If a beaker breaks in this bench cabinet, 500 mL of sample must stay on the chamber floor. The floor is a separate steel pan, and this part closes the joint round its edge.

- Cabinet inside: 317.6 mm square, 10 mm corners. The pan's bent edges touch it; its corners stay 0.2 mm clear. The pan's sheet is 1.2 mm thick, and all surfaces are powder-coated.
- Front and side edges of the pan bend down with a 2.4 mm outside radius, which leaves a gutter along the wall.
- The rear edge turns up as a sill, 10.8 mm above the floor and 289.6 mm long. Its ends lap the inside of the cabinet's rear returns, which leave 260 mm open.
- Each of the four bends has a 1.5 mm relief slot at both ends, open to the bench below.
- A door frame, 1 mm thick, stands against the front wall from 1 mm above the floor.
- Foam linings 10 mm thick will stand on the seal along both sides.
- Water, ethanol, wiping. 1,500 cabinets a year.

Eight open slots and a gutter of changing shape rule out a cut gasket. I run a bead of polyurethane sealer from a gun after the cabinet is coated. Pressed in with a spatula, it fills the slots and the 0.2 mm gap, bonds to the coating and stays elastic when the thin floor flexes.

The bead is 6 mm wide and stands 3 mm above the floor. It also fills the gutters and slots down to the sheet's underside, 1.2 mm lower. At 6 mm it hides under the 10 mm side linings, and at 3 mm it covers the lower edge of the door frame, which starts 1 mm up. It takes about 4 × 312 × 6 × 3 mm³ = 22 mL of sealer.

Along the back it ends against the sill's inner face. The laps at the sill's ends need more: 500 mL on 317.6² mm² stands 5 mm deep, and a bead that reached only 3 mm up them would let the top 2 mm, some 200 mL, seep out behind the sill. So I draw the bead up the joint at both ends of the sill to the sill's top, 10.8 mm above the floor. There it is 6 mm wide, half on the sill and half on the cabinet's rear return, and stands 3 mm out from the return. This adds only 0.2 mL, but the sealer must be a non-sag grade, so that it stays up until it cures. The joints must be tested with water.

CAD program (CadQuery, mm):

```python
"""Floor seal."""

import cadquery as cq

WIDTH = 320
DEPTH = 320
SHEET, BEND_R, ROLL_R = 1.2, 1.2, 10
INSIDE = WIDTH / 2 - SHEET
FOOT_H = 8
FLOOR_Z = 20
PAN_FLANGE, PAN_EAR, RELIEF = FLOOR_Z - FOOT_H, 14, 1.5
SEAM_W, SEAM_H = 6, 3
DOOR_Z = 193
DOOR_LEFT = -125
DOOR_W = 242
DOOR_H = 330
DOOR_LAP = 2
SEAT_W = DOOR_W - 2 * DOOR_LAP
SEAT_H = DOOR_H - 2 * DOOR_LAP
SEAT_T = 1
SEAT_X = DOOR_LEFT + DOOR_W / 2
SEAT_FLANGE = (SEAT_W + 51, SEAT_H + 18)


def slab(plane, origin, w, h, r, t):
    return cq.Workplane(plane, origin=origin).rect(w, h).extrude(t).edges("|" + plane.normal_axis).fillet(r) if False else (
        cq.Workplane(plane, origin=origin).sketch().rect(w, h).vertices().fillet(r).finalize().extrude(t)
    )


def angle(foot, upright, length):
    """Bent sheet along y, its heel on the y axis, foot toward +x and upright toward +z."""
    return (
        cq.Workplane("XZ")
        .polyline([(0, 0), (foot, 0), (foot, SHEET), (SHEET, SHEET), (SHEET, upright), (0, upright)])
        .close()
        .extrude(length / 2, both=True)
        .edges(cq.selectors.NearestToPointSelector((SHEET, 0, SHEET)))
        .fillet(BEND_R)
        .edges(cq.selectors.NearestToPointSelector((0, 0, 0)))
        .fillet(BEND_R + SHEET)
    )


def make_floor():
    """A sheet that fills the shell, with flanges turned down for spot welds; as a sill, the rear one stands up."""
    flange = 2 * (INSIDE - PAN_EAR)
    floor = slab("XY", (0, DEPTH / 2, -SHEET), 2 * INSIDE - 0.4, 2 * INSIDE - 0.4, ROLL_R, SHEET)
    notches = (
        cq.Workplane("XY", origin=(0, DEPTH / 2, -SHEET))
        .polarArray(INSIDE, 0, 360, 4)
        .rect(8, flange + 2 * RELIEF)
        .extrude(SHEET)
    )
    floor = floor.cut(notches)
    edge = angle(5, PAN_FLANGE, flange)
    down = edge.rotate((0, 0, 0), (0, 1, 0), 180)
    up = edge.rotate((0, 0, 0), (0, 0, 1), 180).translate((0, 0, -SHEET))
    for n, side in enumerate((down, up, down, down)):
        floor = floor.union(
            side.translate((INSIDE, 0, 0)).rotate((0, 0, 0), (0, 0, 1), 90 * n).translate((0, DEPTH / 2, 0))
        )
    return floor


base = (0, DEPTH / 2, -SHEET)
inner = 2 * (INSIDE - SEAM_W)
rear = cq.Workplane("XY", origin=(0, DEPTH - SHEET, -SHEET))
sill_ends = (  # the bead runs up the joints there to the sill's top
    cq.Workplane("XY", origin=(0, DEPTH - SHEET - SEAM_H / 2, 0))
    .pushPoints([(PAN_EAR - INSIDE, 0), (INSIDE - PAN_EAR, 0)])
    .rect(SEAM_W, SEAM_H)
    .extrude(PAN_FLANGE - SHEET)
)

result = (
    slab("XY", base, 2 * INSIDE, 2 * INSIDE, ROLL_R, SHEET + SEAM_H)
    .cut(slab("XY", base, inner, inner, ROLL_R - SEAM_W, SHEET + SEAM_H))
    .union(sill_ends)
    .cut(make_floor())
    .cut(rear.rect(2 * (INSIDE - PAN_EAR), 2 * SHEET).extrude(SHEET + SEAM_H))
    .cut(rear.rect(2 * (INSIDE - PAN_EAR), 2 * SEAM_W).extrude(SHEET))
    .cut(slab("XZ", (SEAT_X, SHEET, DOOR_Z - FLOOR_Z), *SEAT_FLANGE, 6, -SEAT_T))
)
```
